- 1,500 a year, one per mower.
- Job: seals the opening in the floor through which the cutter's motor cup moves up and down.
- Datum: top of the floor's collar, z upward. The collar is 92.5 mm across outside, and free for 10 mm below its top. A band clamp 5 mm wide is available for it.
- Moving cup: radius 41.6 mm at its top. The underside of its flange lies at z 138 at a cut of 94 mm, and travels from 81 mm lower to 8 mm higher.
- Under the flange, a step 1.3 mm deep reaches out to 46.5 mm radius. A ring 5 mm thick, with a bore of 86.6 mm, is screwed up against the flange.
- Room round the cup: 61 mm radius.
- The cup sinks by its own weight of about 29 N, so little push is allowed.
- Rain, hose water, clippings, ozone.

The hard case is the lowest setting. The neck needs 8 mm below the flange, so the folds have 130 mm as moulded, and only 49 mm when the cup is down.

Seven folds with a wall of 1 mm and inside radii of 0.6 mm shut to 14 × (1 + 1.2) = 31 mm. That leaves 18 mm, so the rubber never goes solid under the cup. At the top they span 138 mm, with about 195 mm of skin, so they never pull taut. The push of the thin walls still has to be measured.

As moulded, the folds lie between 45.4 and 56.6 mm radius, nearly 4 mm clear of the cup and over 4 mm inside the room.

EPDM stands water, sun and ozone. It is pressed on a mandrel and blown off.

The cuff is slightly under the collar's size and has a groove that keeps the band in place. At the top, a lip 1.6 mm thick lies in the 1.3 mm step, so the ring squeezes it by 0.3 mm.

CAD program (FreeCAD, mm):

```python
"""Cutter bellows. Its cuff has a groove for a band clamp; its lip lies between the cup's flange and the ring. The top of the floor's collar, the brief's datum, is at z = 154 here."""

import math
import FreeCAD as App
import Part
from FreeCAD import Vector

CUP_D = 80
CARRIAGE_Z = 262
BELL_DEPTH = 34
CUP_TOP = CARRIAGE_Z + BELL_DEPTH
RING_T = 5
COLLAR_BORE, COLLAR_TOP = 86, 154  # in the tub's floor


def grown(points, by):
    """A counter-clockwise outline moved outward."""
    out = []
    for a, b, c in zip([points[-1], *points], points, [*points[1:], points[0]]):
        m, n = (Vector(q[1] - p[1], p[0] - q[0], 0).normalize() for p, q in ((a, b), (b, c)))
        shift = (m + n) * (by / (1 + m.dot(n)))
        out.append((b[0] + shift.x, b[1] + shift.y))
    return out


def section(points):
    """A face with (radius, z) corners, to revolve about z. A third number gives a corner its own radius."""
    spots, runs = [Vector(p[0], 0, p[1]) for p in points], []
    for p, a, b, c in zip(points, [spots[-1], *spots], spots, [*spots[1:], spots[0]]):
        if len(p) > 2:
            u, v = (b - a).normalize(), (c - b).normalize()
            radius, half = p[2], u.getAngle(v) / 2
            back = radius * math.tan(half)
            middle = b + (v - u).normalize() * (radius * (1 / math.cos(half) - 1))
            runs.append((b - u * back, middle, b + v * back))
        else:
            runs.append((b,))
    edges = []
    for run, after in zip(runs, [*runs[1:], runs[0]]):
        if len(run) > 1:
            edges.append(Part.Arc(*run).toShape())
        if (run[-1] - after[0]).Length > 1e-6:
            edges.append(Part.LineSegment(run[-1], after[0]).toShape())
    return Part.Face(Part.Wire(edges))


CUP_FLANGE_Z = CUP_TOP - 4
CUP_TOP_R = CUP_D / 2 + 1.6
LIP_R = 46
CUFF, NECK = 10, RING_T + 3
FOLDS, FOLD_T, FOLD_R, FOLD_ROOT, FOLD_CREST = 7, 1, 0.6, 44.5, 56  # wall, inside radius of a fold, and radii of the inner skin's corners
COLLAR_R, CUFF_T = COLLAR_BORE / 2 + 3.25, 1.6

low, high, neck, lip = COLLAR_TOP, CUP_FLANGE_Z - NECK, CUP_TOP_R + 0.1, CUP_FLANGE_Z + CUFF_T
rise, bends = (high - low) / (2 * FOLDS), (FOLD_R, FOLD_R + FOLD_T)
skin = [(COLLAR_R - 0.3, low), *((FOLD_CREST if k % 2 else FOLD_ROOT, low + k * rise) for k in range(1, 2 * FOLDS)), (neck, high), (neck, lip)]
inside = [(*at, bends[k % 2]) for k, at in enumerate(skin[1:-1])]
outside = [(*at, bends[1 - k % 2]) for k, at in enumerate(grown(skin, FOLD_T)[1:-1])]
cuff = [(COLLAR_R + CUFF_T + out, low - CUFF + up) for out, up in ((1, 0), (1, 2), (0, 2), (0, 7), (1, 7), (1, 8.5), (0, CUFF))]
outer = [*cuff, *outside, (neck + FOLD_T, CUP_FLANGE_Z), (LIP_R, CUP_FLANGE_Z), (LIP_R, lip)]
inner = [(COLLAR_R + 0.7, low - CUFF), (COLLAR_R - 0.3, low - CUFF + 1), skin[0], *inside, skin[-1]]
bellows = section([*outer, *reversed(inner)]).revolve(Vector(0, 0, 0), Vector(0, 0, 1), 360)

result = bellows
Part.show(result)
```
